Design the moving contact of a centre-off switch, 15 A at 125 V and 10 A at 250 V. Datum: middle of its resting plane; x along the switch, sizes in mm.

- It rests on two walls 0.6 thick, centred at y ±3.8, in openings 8.0 long. It feeds through them.
- A greased nylon plunger, 5 across with a 1.7 edge radius, hangs from a pivot at z 17.55 and swings 14.5° each way in x. Its end is at z 0.9 in the middle, and it can retract 2.5. It presses with 5 N, rising to 13 N.
- Centred plunger: contact level, both circuits open by 1.5 or more. Swung plunger: that side closes. Released, the plunger must be driven back.
- Fixed contacts at x ±8.8, tops at z 0.55. Bought tips: heads 4.0 x 1.0, shanks 2.0.
- Housing: y ±5.1, x ±13.0, insulation above at z 9.5.
- 200,000 a year.

The plunger's sideways swing must become a tilt, so the contact is an M-shaped strip with a trough in the middle. C260 brass, 0.8 x 4.6 mm, is bent in a progressive die and silver plated.

Ramps at 35° centre the plunger. Beyond them the slope is 62°. With the contact tilted 16.6° and the plunger swung 14.5°, that leaves 31° from square to the thrust, well above greased friction, so the plunger slides back.

Flat ears, 7.8 mm long, rest on the walls. The contact stays level until the thrust passes their ends, 3.9 mm from the middle. Two necks, 1.9 mm wide, join them to the trough: 2 x 1.9 x 0.8 = 3.04 mm², or 4.9 A/mm².

The wings' undersides lie 3.16 mm above the ears', which leaves a 1.6 mm gap below the tips. When one side closes, the other tip's rivet still clears the insulation by over 1 mm.

The part in OpenSCAD (millimetres):

```openscad
// Rocking contact.

$fn = 96;

STRIP = 0.8;
STRIP_BEND = 0.65;
ROCKER_L = 23.0;
ROCKER_W = 4.6;
TIP_X = 9.3;
// long ears keep the contact level until the plunger is well off centre
EAR_L = 7.8;
EAR_W = 1.9;
EAR_NECK = 1.9;
EAR_SPAN = 9.8;
TROUGH_X = 1.3; // at the middle of the strip
// length and angle from the trough to the wing
CENTRING_RAMP = [2.1, 35];
RETURN_RAMP = [4.1, 62];
BACK_SLOPE = [2.7, -38];
TIP_HOLE = 2.1;
RAMPS = [CENTRING_RAMP, RETURN_RAMP, BACK_SLOPE];
EPS = 0.01;

function reversed(list) = [for (i = [len(list) - 1 : -1 : 0]) list[i]];

function heading(from, to) = atan2(to[1] - from[1], to[0] - from[0]);

function left_of(angle) = [-sin(angle), cos(angle)];

// Points of the bend at a corner, on a line offset to the left of the middle line.
function bend_arc(before, corner, after, radius, offset) =
    let (
        start = heading(before, corner),
        turn = heading(corner, after) - start,
        r = sign(turn) * radius,
        centre = corner + left_of(start + turn / 2) * r / cos(turn / 2),
        steps = ceil($fn * abs(turn) / 360)
    )
    [for (i = [0 : steps]) centre + left_of(start + turn * i / steps) * (offset - r)];

// One face of the strip, from end to end.
function bent_line(middle_line, radius, offset) =
    let (last = len(middle_line) - 1)
    concat(
        [middle_line[0] + [0, offset]],
        [for (i = [1 : last - 1])
            each bend_arc(middle_line[i - 1], middle_line[i], middle_line[i + 1], radius, offset)],
        [middle_line[last] + [0, offset]]
    );

// The side view of a strip that is bent along its middle line and has level ends.
module bent_strip(middle_line, thickness, bend_radius) {
    radius = bend_radius + thickness / 2;
    t = thickness / 2;
    polygon(concat(
        bent_line(middle_line, radius, -t),
        reversed(bent_line(middle_line, radius, t))
    ));
}

function ramp_points(p, i = 0) =
    i == len(RAMPS)
        ? [p]
        : concat([p], ramp_points(p + RAMPS[i][0] * [cos(RAMPS[i][1]), sin(RAMPS[i][1])], i + 1));

// The middle line of half the rocking contact, from the trough to just past the end of the wing.
function rocker_line() =
    let (points = ramp_points([TROUGH_X, STRIP / 2]))
    concat(points, [[ROCKER_L / 2 + EPS, points[len(points) - 1][1]]]);

module rocker() {
    half = rocker_line();
    middle_line = concat([for (p = reversed(half)) [-p[0], p[1]]], half);
    corner_r = ROCKER_W / 3;
    intersection() {
        rotate([90, 0, 0])
            linear_extrude(ROCKER_W + 2 * EPS, center = true)
                bent_strip(middle_line, STRIP, STRIP_BEND);
        // plan view, with rounded wing corners
        translate([0, 0, -EPS])
            linear_extrude(ROCKER_L)
                offset(r = corner_r)
                    offset(delta = -corner_r)
                        square([ROCKER_L, ROCKER_W], center = true);
    }
}

module neck() {
    translate([-EAR_NECK / 2, -EAR_SPAN / 2, 0])
        cube([EAR_NECK, EAR_SPAN, STRIP]);
}

module ears() {
    for (y = [-EAR_SPAN / 2, EAR_SPAN / 2 - EAR_W])
        translate([-EAR_L / 2, y, 0])
            cube([EAR_L, EAR_W, STRIP]);
}

module tip_holes() {
    for (x = [-TIP_X, TIP_X])
        translate([x, 0, 0])
            cylinder(d = TIP_HOLE, h = ROCKER_L);
}

difference() {
    union() {
        rocker();
        neck();
        ears();
    }
    tip_holes();
}
```
